In a robot vacuum's dust tray, a felt filter hangs under the lid. This part clamps it there, and the user takes it off by hand to change the felt. Sizes in mm from the filter's centre and the felt's lower face.

- The felt, 173 x 37 x 1, is pressed to 0.8 against a rim of 156 x 34.4, 1.2 wide, with a rib along its middle up to x 36.
- Four lid pegs, 2.6 in diameter, at (±81.5, ±12), reach 2.6 below the felt.
- The lid's skirt has inner faces at y ±19.55 and is 1.2 thick. Its windows, 7 long at x ±50, run from 2.05 below the felt to 0.2 above.
- An air nozzle's lip stands 7.7 below the felt, from x −68 to 16 and y 4 to 12.
- At least 35 cm2 of felt stay open to dusty air.
- Yearly need: 200,000.

This is a flat grid that must snap in and out many times, so I choose PP, injection moulded in a plain two-part mould.

The frame is 172 x 37 mm and 2 mm thick. Sixteen windows with bars of 1.7 mm leave 42 cm2 open. The middle bar lies under the lid's rib and pinches the felt there too. Holes of 2.9 mm go over the 2.6 mm pegs, which take the locating, so the tabs only have to hold.

Four tabs, 6 mm long, enter the skirt's windows by about 0.4 mm. Their upper side is a long ramp for pushing in. The holding side slopes at 45 degrees, so a pull brings the frame out without a tool.

For that pull there is a fin, 16 mm long and 7 mm deep, near one end. It stands on the centre line, clear of the nozzle, and lets the user peel the frame off from that end.

CAD program (CadQuery, mm):

```python
"""Filter frame. Its underside is at z = 0 and the lid is toward +z, so the felt's lower face is at z = 2."""

import cadquery as cq

WALL, THIN, RIB = 2.0, 1.6, 1.2
DRAFT = 1.0
TUNNEL_W = 51
TRAY_GAP = 0.5
TRAY_INSET = 2.4
TRAY_W = TUNNEL_W - 2 * TRAY_GAP
BIN_W = TRAY_W - 2 * TRAY_INSET
LID_SIDE_GAP = 0.25
FILTER_L = 156
FILTER_W = 34.4
PEG_D = 2.6
SKIRT_Y = BIN_W / 2 - THIN - LID_SIDE_GAP
FRAME_TAB_XS, FRAME_TAB_L, FRAME_BITE = (-50, 50), 6, 0.4
FRAME_L = 172
FRAME_W = 37
FRAME_R = 3
FRAME_WINDOWS, FRAME_BAR, GRIP_X, GRIP_L, GRIP_H = 8, 1.7, -68, 16, 7
FRAME_PEGS = [(x, y) for x in (-81.5, 81.5) for y in (-12, 12)]


pitch_x, pitch_y = (FILTER_L - 2 * RIB + FRAME_BAR) / FRAME_WINDOWS, (FILTER_W - 2 * RIB + FRAME_BAR) / 2
windows = (
    cq.Workplane("XY")
    .rarray(pitch_x, pitch_y, FRAME_WINDOWS, 2)
    .rect(pitch_x - FRAME_BAR, pitch_y - FRAME_BAR)
    .extrude(WALL)
    .edges("|Z")
    .fillet(1.5)
)
frame = (
    cq.Workplane("XY")
    .rect(FRAME_L, FRAME_W)
    .extrude(WALL)
    .edges("|Z")
    .fillet(FRAME_R)
    .faces(">Z")
    .workplane(origin=(0, 0, WALL))
    .pushPoints(FRAME_PEGS)
    .hole(PEG_D + 0.3)
    .cut(windows)
)

# Tabs that snap into the lid's skirt and come out over 45 degrees, and a fin to peel the frame off by
root, skirt = FRAME_W / 2 - 0.5, SKIRT_Y - RIB + 0.05
tab = ((root, 0), (skirt, 0), (skirt + FRAME_BITE, FRAME_BITE), (skirt + FRAME_BITE, FRAME_BITE + 0.3), (skirt - 0.3, WALL), (root, WALL))
for way in (-1, 1):
    for x in FRAME_TAB_XS:
        frame = frame.union(
            cq.Workplane("YZ", origin=(x, 0, 0))
            .polyline([(way * y, z) for y, z in tab])
            .close()
            .extrude(FRAME_TAB_L / 2, both=True)
        )
grip = cq.Sketch().rect(GRIP_L, THIN).vertices().fillet(0.6)
frame = frame.union(
    cq.Workplane("XY", origin=(GRIP_X, 0, 0)).placeSketch(grip).extrude(-GRIP_H, taper=DRAFT)
)

result = frame
```
